A drone's lithium battery slides in and is held by a sprung finger key on each side; this is the left one. Measure x outward from the cap's side face, y aft from the joint of case and cap, z from the slot's middle.

- Slot in the cap's 1.5 mm wall: y 0 to 6.7, z ±12.6. Guides stand at z ±13.85.
- An inner wall at x -13.15 ends the stroke and seats a spring, 4.4 mm outside, that pushes outward with 4 N.
- The case's flange, y -1.2 to 0, is open from x -4.75 outward, z -5.7 to 4.7.
- The aircraft's catch rib spans y -2.6 to -1.7, its inner edge at x -2.1. A body wall stands at x -1.0.
- The battery weighs 0.37 kg; a 20 g shock falls on two keys.
- It must catch by itself, free by a squeeze, and not feed a fire. 20,000 a year.

One moulding does everything: finger pad, guide and hook. It lies beside lithium cells, so it is flame-retardant PC-ABS.

The pad stands 4.2 mm out of the cap, enough to find by touch. Flanges above and below it stop behind the cap's wall, so the spring can't push the key out.

An arm reaches forward through the flange's opening. Its barb overlaps the rib by about 0.8 mm, and the 1.2 mm stroke frees it with some 0.4 to spare. The lead-in rises 1.25 mm over 5.9, about 12 degrees, so sliding the battery home pushes the key in.

In a shock each key holds 36 N. On an arm of 1.1 x 10 mm, with the barb 1.25 mm off its middle, that comes to about 26 MPa, which the plastic bears.

The pad would be a thick block, so it is cored to walls of 1.2 to 1.5 mm above and below the spring. Between the spring's pocket and the finger's dip about 5 mm stays solid, and may sink a little.

The model, in build123d:

```python
"""Latch key left: a hollow pad for the finger, and an arm whose barb catches the aircraft's rib.

The axes run as in the brief, but its zero point lies here at x 27.8, y 71.4, z 70.5."""

import math
from build123d import *

WALL = 1.5
DRAFT = 1.0
BOSS_DRAFT = 0.6
CAP_HALF = 27.8
KEY_Z = (58, 83)
KEY_Y = (71.5, 78)
KEY_OUT = 32
KEY_IN = 15.9
KEY_TRAVEL = 1.2
HOOK_Z = (65, 75)
HOOK_X = (24.3, 25.4)
BARB_X = 26.45
BARB_Y = (62, 68.5)
KEY_SPRING = dict(wire=0.45, outer=4.4, active_coils=7, free_length=15.5)
KEY_SPRING_X = (KEY_IN - KEY_TRAVEL, 25.5)
CUT = Mode.SUBTRACT


def slope(degrees):
    return math.tan(math.radians(degrees))


def peg(d, z0, z1, at=(0, 0), draft=0.0):
    """An upright pin, d across at z0, that narrows toward z1 by its draft."""
    base, tall = Plane((*at, z0), x_dir=(1, 0, 0), z_dir=(0, 0, math.copysign(1, z1 - z0))), abs(z1 - z0)
    return Solid.make_cone(d / 2, d / 2 - tall * slope(draft), tall, base) if draft else Solid.make_cylinder(d / 2, tall, base)


def plan(corners, inset=0.0, z=0.0):
    """A closed outline through corners (x, y, radius), anticlockwise, drawn in by inset."""
    points, arcs = [Vector(x, y, z) for x, y, _ in corners], []
    for k, here in enumerate(points):
        a, b = (here - points[k - 1]).normalized(), (points[(k + 1) % len(points)] - here).normalized()
        left, turn = Vector(-a.Y - b.Y, a.X + b.X).normalized(), math.atan2(a.cross(b).Z, a.dot(b))
        tip, way = here + left * (inset / math.cos(turn / 2)), math.copysign(1, turn)
        r = corners[k][2] and max(corners[k][2] - way * inset, 0.25)
        reach = r * abs(math.tan(turn / 2))
        arcs.append((tip - a * reach, tip + left * (way * r * (1 / math.cos(turn / 2) - 1)), tip + b * reach))
    edges = []
    for arc, following in zip(arcs, arcs[1:] + arcs[:1]):
        if (arc[0] - arc[2]).length > 1e-6:
            edges.append(Edge.make_three_point_arc(*arc))
        edges.append(Edge.make_line(arc[2], following[0]))
    return Wire(edges)


def oblong(x, y, r=0):
    """The corners of a rectangle between limits."""
    (x0, x1), (y0, y1) = sorted(x), sorted(y)
    return [(x0, y0, r), (x1, y0, r), (x1, y1, r), (x0, y1, r)]


def prism(corners, z0, z1, draft=0.0, inset=0.0):
    """The outline at z0, raised to z1 and narrowing by its draft."""
    if not draft:
        return Solid.extrude(Face(plan(corners, inset, z0)), (0, 0, z1 - z0))
    return Solid.make_loft([plan(corners, inset, z0), plan(corners, inset + abs(z1 - z0) * slope(draft), z1)], ruled=True)


def along_x(solid):
    """What was drawn in x and y stands in y and z; what was its height points to +x."""
    return solid.moved(Plane.YZ.location)


def rounded(solid, r, end=-1):
    """The solid with the edge of its top (or, with end 0, its bottom) rounded."""
    return solid.fillet(r, solid.faces().sort_by(Axis.Z)[end].edges())


KEY_MID = (sum(KEY_Y) / 2, sum(KEY_Z) / 2)
KEY_FLANGE = 1.2

pad = oblong(KEY_Y, KEY_Z, 0.8)
arm = [(HOOK_X[0], BARB_Y[0], 0), (HOOK_X[1] - 0.2, BARB_Y[0], 0), (BARB_X, BARB_Y[1] - 0.6, 0), (BARB_X, BARB_Y[1], 0), (HOOK_X[1], BARB_Y[1], 0),
       (HOOK_X[1], KEY_Y[0] + 0.5, 0), (HOOK_X[0], KEY_Y[0] + 0.5, 0)]
with BuildPart() as key:
    add(rounded(along_x(prism(pad, KEY_IN, KEY_OUT, BOSS_DRAFT)).moved(Rot(0, -90, 0)), 0.6).moved(Rot(0, 90, 0)))
    add(prism(arm, *HOOK_Z))
    for z in (KEY_Z[0] - KEY_FLANGE, KEY_Z[1] - 0.5):  # stop against the cap's wall
        add(along_x(prism(oblong((KEY_Y[0] + 0.5, KEY_Y[1] - 0.5), (z, z + KEY_FLANGE + 0.5)), KEY_IN, CAP_HALF - WALL - 0.1, 0.52)))
    add(along_x(peg(KEY_SPRING["outer"] + 0.2, KEY_SPRING_X[1], KEY_IN - 1, KEY_MID, -BOSS_DRAFT)), mode=CUT)
    for z in ((KEY_Z[0] + 1.2, KEY_MID[1] - 3.5), (KEY_MID[1] + 3.5, KEY_Z[1] - 1.2)):
        add(along_x(prism(oblong((KEY_Y[0] + 1.2, KEY_Y[1] - 1.2), z, 0.5), KEY_IN - 0.1, KEY_OUT - 1.5, DRAFT)), mode=CUT)
    add(along_x(prism(oblong((KEY_Y[0] + 1.2, KEY_Y[1] - 1.2), (KEY_MID[1] - 2.3, KEY_MID[1] + 2.3), 0.5), KEY_OUT + 0.1, KEY_OUT - 1.2, DRAFT)), mode=CUT)

result = key.part
```
